Oil that creeps down a motor's piston rod must not reach the paint pump below. This cover rides on the rod and throws the oil into a fixed ring-shaped pan. Heights are measured from the end face of the rod's thick part, 60.5 mm across; below it the rod is 50.8 mm.
- It is joined to a steel collar, 57.15 mm outside and 50.9 mm inside, whose top lies 2.2 mm below that face. An O-ring on the rod seals the collar's bore.
- At the lowest point of travel, the pan's inner pipe (76.2 mm outside) ends 6 mm below the face and the pan's floor lies 26 mm below it. The pan's outer wall is 123.8 mm inside.
- At the highest point, nuts leave a 98 mm circle free down to 8.5 mm below the face, and rod ends leave 109 mm down to 13 mm.
- Load: an oil film only. Outdoors. 600 a year.

Oil has to leave the cover outside the 76.2 mm pipe and inside the 123.8 mm wall. A shallow bell does that: flat on top, then flaring from 80 to 96 mm inside over a height of 18 mm. Its rim, about 98 mm across, drips into the middle of the pan's ring.

The flare also settles the clearances. At the bottom of travel the bell passes over the pipe with 3.7 mm left above it, and the rim stays 5.8 mm off the floor. At the top, the narrow part goes between the nuts while the wide rim stays below the rod ends.

The shape is round and thin, so I spin it from DC01 sheet, 1.21 mm thick, with a 4 mm inside radius. That thickness leaves 1 mm under the rod's face. The 54 mm hole clears the rod and rests on the collar's top, where it is welded all round, so that no oil gets in under the bell. Zinc plating follows the welding.

The part in CadQuery (millimetres):

```python
"""Drip cover. z = 0 is the underside of its flat top, 2.2 mm below the end face of the rod's thick part."""

import math

import cadquery as cq

COVER_T, COVER_HOLE, COVER_TOP_D, COVER_D, COVER_H, COVER_BEND = 1.21, 54, 80, 96, 18, 4

# The skirt's slope below the horizontal, and the x of the bend's centre
SLOPE = math.atan2(COVER_H, (COVER_D - COVER_TOP_D) / 2)
BEND_X = COVER_TOP_D / 2 - COVER_BEND * math.tan(SLOPE / 2)


def bend_point(radius, angle):
    """A point around the bend's centre, in x and z, at an angle from the vertical."""
    return BEND_X + radius * math.sin(angle), -COVER_BEND + radius * math.cos(angle)


def cover_inside():
    """The inside of the drip cover, from its hole to its rim, in x and z."""
    return (
        cq.Workplane("XZ")
        .moveTo(COVER_HOLE / 2, 0)
        .lineTo(BEND_X, 0)
        .threePointArc(bend_point(COVER_BEND, SLOPE / 2), bend_point(COVER_BEND, SLOPE))
        .lineTo(COVER_D / 2, -COVER_H)
    )


outer_bend = COVER_BEND + COVER_T

result = (
    cover_inside()
    .line(COVER_T * math.sin(SLOPE), COVER_T * math.cos(SLOPE))
    .lineTo(*bend_point(outer_bend, SLOPE))
    .threePointArc(bend_point(outer_bend, SLOPE / 2), bend_point(outer_bend, 0))
    .lineTo(COVER_HOLE / 2, COVER_T)
    .close()
    .revolve(360, (0, 0, 0), (0, 1, 0))
)
```
